Cover the electrics and gas line on an incubator's back. Places are x/z from the middle and the bench, seen from behind; depths run rearward from the back panel.

- Contents reach 74 mm deep and 784 high. The bench allows 85 mm.
- An access port at 195/774, 58 mm across, must stay open to the hand.
- Two connection panels stand at x ±254. Show them 66 mm deep: left from z 440 to 658, right from 135 to 350.
- M4 threads in the back panel: −267/138, −267/723, 267/118, 267/690. Two spare ones are at ±267/420. Screw heads are 8 mm. One person fits the cover.
- A filter needs an opening of at least 70 × 110 mm at −31/318. Its hatch takes M4 screws at −31/247 and −31/390, into clinch nuts pressed into 5.4 mm holes in the cover.
- An 8 mm drain hose leaves downward at x −48, 11 mm deep.
- Up to 55 W of heat must escape.
- 3,000 a year.

The port decides the outline. The box is 510 mm wide and reaches 862 mm high on the left, but right of x = 153 it stops at 724 mm. The port's ring then has 13 mm beside it and 21 mm below. The flat blank has no metal for the upright wall of that step, so a separate plate closes it.

It is 1 mm galvanised steel, punched and folded, with the corner seams welded and dressed. At 76 mm deep it clears the contents by 1 mm inside.

Flanges 21 mm wide turn outward, so the screws are driven from behind in the open. The upper two holes are keyholes: a 9 mm eye passes the 8 mm head, and the cover drops 6 mm and hangs while one person drives the lower screws.

Each side has sixteen slots of 40 × 6 mm, some low and some at 691 mm, so warm air rises and leaves. All 32 give 32 × 232 = 7,400 mm². A notch in the floor lets the hose out.

The part in build123d (millimetres):

```python
"""Rear cover."""

from build123d import *

T = 1
COVER_X, COVER_D, COVER_Z, COVER_FLANGE = 255, 76, (48, 862), 21
STEP_X, STEP_Z = 153, 724
COVER_SCREW_X = 267
VENT_L, VENT_W, VENT_PITCH, VENT_Z = 40, 6, 14.5, (95, 157, 219, 691)
LINK_Z, SUPPLY_Z, WINDOW_D = (440, 658), (135, 350), 66  # windows of the connection and supply panels
HATCH_X, HATCH_Z, HATCH_W, HATCH_H = -31, 315, 100, 166
BARB_Y = -44
BREATHER = (-22, 270)
ELBOW_R = 11
DRAIN_SPAN = 52
DRAIN_TURN = 30
SIDES = (-1, 1)


def rear(x, z, y=0):
    """A place on a face that looks to the rear; its z points out of the face."""
    return Plane((x, y, z), x_dir=(1, 0, 0), z_dir=(0, -1, 0)).location


def side(x, y, z):
    """A place on a face that looks away from the middle."""
    s = 1 if x > 0 else -1
    return Plane((x, y, z), x_dir=(0, s, 0), z_dir=(s, 0, 0)).location


COVER_HOOKS = [rear(-COVER_SCREW_X, 723), rear(COVER_SCREW_X, 690)]
COVER_SCREWS = [rear(-COVER_SCREW_X, 138), rear(COVER_SCREW_X, 118)]
COVER_SPARES = [rear(s * COVER_SCREW_X, 420) for s in SIDES]
HATCH_SCREWS = [rear(HATCH_X, HATCH_Z + v, -COVER_D) for v in (-68, 75)]
VENT_FILTER = Pos(BREATHER[0], BARB_Y - 1 - ELBOW_R, BREATHER[1] + 32)
DRAIN = VENT_FILTER * Pos(0, 0, 18) * Rot(0, 0, DRAIN_TURN)


def strip(axis, start, end, t, *points, r=None):
    """A bent strip from start to end along an axis; points follow one face, and the metal lies to their left."""
    plane, way = {"x": (Plane.YZ, 1), "y": (Plane.XZ, -1), "z": (Plane.XY, 1)}[axis]
    near = [Vector(p) for p in points]
    left = [Vector(0, 0, 1).cross(b - a).normalized() for a, b in zip(near, near[1:])]
    mitres = [left[0], *[(a + b) / (1 + a.dot(b)) for a, b in zip(left, left[1:])], left[-1]]
    far = [p + m * t for p, m in zip(near, mitres)]
    with BuildPart() as part:
        with BuildSketch(plane.offset(way * start)) as edge:
            Polygon(*near, *far[::-1], align=None)
            for k in range(1, len(near) - 1):
                outer, inner = (near[k], far[k]) if left[k - 1].cross(left[k]).Z > 0 else (far[k], near[k])
                for corner, radius in ((outer, (r or t) + t), (inner, r or t)):
                    fillet(edge.vertices().sort_by_distance(corner)[0], radius)
        extrude(amount=end - start, dir=plane.z_dir * way)
    return part.part


def block(x, y, z, mode=Mode.ADD):
    """A box between two values on each axis."""
    with Locations((sum(x) / 2, sum(y) / 2, sum(z) / 2)):
        Box(abs(x[1] - x[0]), abs(y[1] - y[0]), abs(z[1] - z[0]), mode=mode)


def holes(places, d, depth=4):
    with Locations(*places):
        Hole(d / 2, depth)


def keyholes(places, neck, eye, drop):
    """The neck is centred on the place, and the eye lies below it."""
    holes([p * Pos(0, -drop) for p in places], eye, 2)
    holes(places, neck, 2)
    with Locations(*[p * Pos(0, -drop / 2) for p in places]):
        Box(neck, drop, 4, mode=Mode.SUBTRACT)


(low, top), x, y, tip = COVER_Z, COVER_X, -COVER_D, COVER_X + COVER_FLANGE
walls, edge, seam = {-1: (top, LINK_Z), 1: (STEP_Z, SUPPLY_Z)}, STEP_X - 1.5, x - T - 0.2
with BuildPart() as cover:
    add(strip("z", low + 2, STEP_Z - 2, T, (-x, -2), (-x, y), (x, y), (x, -2)))
    add(strip("z", low + 2, top - 2, T, (-x, -2), (-x, y), (edge, y)))
    add(strip("x", 2 - x, edge, T, (-0.2, top), (y, top), (y, top - 10)))
    add(strip("x", STEP_X, x - 2, T, (-0.2, STEP_Z), (y, STEP_Z), (y, STEP_Z - 10)))
    add(strip("x", 2 - x, x - 2, T, (y, low + 10), (y, low), (-0.2, low)))
    block((-seam, STEP_X), (y + 2, -0.2), (top - T, top))
    block((STEP_X, seam), (y + 2, -0.2), (STEP_Z - T, STEP_Z))
    block((edge, STEP_X), (y, y + T), (STEP_Z - 4, STEP_Z), Mode.SUBTRACT)  # bend relief
    with Locations(Pos((DRAIN * Pos(0, DRAIN_SPAN)).position.X, 0, low)):
        Box(10, 34, 4, mode=Mode.SUBTRACT)  # the vent's hose leaves here
    for s, (end, window) in walls.items():
        block((s * (x - T), s * x), (y + 2, -2), (low, end))  # the side walls close the corners
        for z0, z1 in ((low + 15, window[0]), (window[1], end)):
            add(strip("z", z0, z1, T, *[(s * tip, 0), (s * (x - T), 0), (s * (x - T), -10)][::s]))
            for z, size in ((z0, 4), (z1, 15 if z1 == top else 4)):
                with Locations(rear(s * tip, z) * Rot(0, 0, 45)):
                    Box(size * 2**0.5, size * 2**0.5, 4, mode=Mode.SUBTRACT)
        with BuildSketch(Plane(side(s * x, 0, sum(window) / 2))):
            RectangleRounded(2 * WINDOW_D, window[1] - window[0], 5)
        extrude(amount=-T, mode=Mode.SUBTRACT)
        with BuildSketch(Plane(side(s * x, -35.5, 0))):
            with Locations(*[(0, z) for z in (VENT_Z if s < 0 else (95, 400, 462, 691))]), GridLocations(VENT_PITCH, 0, 4, 1):
                SlotOverall(VENT_L, VENT_W, rotation=90)
        extrude(amount=-T, mode=Mode.SUBTRACT)
    with Locations(rear(HATCH_X, HATCH_Z + 3, y)):
        Box(HATCH_W - 20, HATCH_H - 46, 4, mode=Mode.SUBTRACT)
    holes(HATCH_SCREWS, 5.4)
    keyholes(COVER_HOOKS, 4.5, 9, 6)
    holes(COVER_SCREWS + COVER_SPARES, 4.5)

result = cover.part
```
